The head of a hanging lifting arm is a narrow welded box. This is one of its upright sides. x runs from the swivel's axis toward the arm, z up from the arm's centreline.

- Top plate: underside at z 344.1, x −90 to 155. End walls at x −85 and 150, above z 75.
- Arm: four M12 at x 230 and 335, z ±36; 10 mm dowels at z 0 between them.
- Drum bearing flange outside, centre (70, 13): spigot 136, rim 164, six M6 on a 150 circle. It must line up with a gearbox opposite.
- Panel, M6: (350, 22), (350, −120), (256, −120), (256, 90).
- Electronics, M4: (−56, 68), (55, 126), (−10, −75), (191, −110).
- Cable grommet: 32 mm hole at (−38, 95).
- Belly sheet: z −195, rear curve radius 235.
- Carries half of 2.65 kN m tilt.

40 yearly.

One flat plate can carry the arm, seat the drum's bearing and hold the covers. It is laser-cut from 6.35 mm S235. The narrowest place in the load's path is the top edge, 235 mm long. Half the tilt, 1.33 kN m, gives 23 MPa there.

The outline follows the neighbours. It reaches x 365, which leaves 30 mm beyond the front arm bolts, and its lower rear corner has the belly sheet's 235 mm radius. The screws for panel and electronics go into tapped holes, as nuts would be out of reach in the closed head.

Welding pulls the box out of true. So the bearing's seat is finished afterwards: a 165 mm circle is faced 0.35 mm deep, which leaves 6 mm for the M6 threads, and the 136 mm register is bored in line with the gearbox's. The dowel holes are also reamed then. Machined seats are masked before painting.

The model, in FreeCAD:

```python
"""Bearing side, drawn flat: y here is the head's z, and the outer face lies on z = 0."""

import math

import FreeCAD as App
import Part
from FreeCAD import Vector

SIDES = (-1, 1)
CLEAR = {3: 3.4, 4: 4.5, 5: 5.5, 6: 6.6, 8: 9, 10: 11, 12: 13.5, 16: 17.5, 20: 21}
T6 = 6.35
T16 = 15.88
SPINDLE_Z = 3070
ARM_Z = 2710
ARM_BOLTS_X = (230, 335)
ARM_BOLTS_Z = 36
ARM_DOWEL = (10, 24)
HEAD_BACK, HEAD_FRONT, HEAD_BOTTOM, BELLY_R = -85, 150, -195, 235
HEAD_TOP = SPINDLE_Z - ARM_Z - T16
HEAD_OUTLINE = [(HEAD_BACK, HEAD_TOP), (HEAD_BACK, HEAD_BOTTOM, BELLY_R), (200, HEAD_BOTTOM), (225, -165), (365, -140, 20), (365, 70, 20), (215, 170, 40), (HEAD_FRONT, HEAD_TOP)]
CHEEK_SCREWS = [(350, 22), (350, -120), (256, -120), (256, 90)]
DRUM_AT = (70, 13)
FLANGE_SPIGOT = 136
FLANGE_PCD = 150
SEAT_D, SEAT_CUT = 165, 0.35  # the seats of gearbox and flange are faced, and their registers bored in line, once the head is welded
WIRE_HOLE = (-38, 95, 32)
CHASSIS_SCREWS = [(-56, 68), (55, 126), (-10, -75), (191, -110)]


def ring(pcd, count, x=0, y=0):
    return [(x + pcd / 2 * math.cos(a), y + pcd / 2 * math.sin(a)) for a in (math.radians(360 * k / count) for k in range(count))]


def outline(points):
    """A polygon; a corner's third number is its radius."""
    corners = [Vector(p[0], p[1], 0) for p in points]
    bends = []  # the points where the outline enters, rounds and leaves each corner
    for i, corner in enumerate(corners):
        if len(points[i]) < 3:
            bends.append([corner])
            continue
        r = points[i][2]
        back = (corners[i - 1] - corner).normalize()
        ahead = (corners[(i + 1) % len(corners)] - corner).normalize()
        half = back.getAngle(ahead) / 2
        start = corner + back * (r / math.tan(half))
        middle = corner + (back + ahead).normalize() * (r / math.sin(half) - r)
        end = corner + ahead * (r / math.tan(half))
        bends.append([start, middle, end])
    edges = []
    for bend, following in zip(bends, bends[1:] + bends[:1]):
        if len(bend) == 3:
            edges.append(Part.Arc(*bend).toShape())
        edges.append(Part.LineSegment(bend[-1], following[0]).toShape())
    return Part.Face(Part.Wire(edges))


def drill(points, d):
    """Cylinders for holes right through the plate."""
    return [Part.makeCylinder(d / 2, T6 + 2, Vector(x, y, -1)) for x, y in points]


ARM_SCREWS = [(x, s * ARM_BOLTS_Z) for x in ARM_BOLTS_X for s in SIDES]
ARM_DOWELS = [(x, 0) for x in ARM_BOLTS_X]
FLANGE_SCREWS = ring(FLANGE_PCD, 6, *DRUM_AT)

register = FLANGE_SPIGOT
outer_face = 0

side = outline(HEAD_OUTLINE).extrude(Vector(0, 0, T6))
side = side.cut(Part.makeCylinder(SEAT_D / 2, 2 * SEAT_CUT, Vector(*DRUM_AT, outer_face - SEAT_CUT)))

holes = drill([DRUM_AT], register)
holes += drill(ARM_SCREWS, CLEAR[12])
holes += drill([WIRE_HOLE[:2]], WIRE_HOLE[2])
holes += drill(ARM_DOWELS, ARM_DOWEL[0])  # reamed
holes += drill(CHEEK_SCREWS, 6)  # tapped
holes += drill(CHASSIS_SCREWS, 4)  # tapped
holes += drill(FLANGE_SCREWS, 6)  # tapped

result = side.cut(holes)
Part.show(result)
```
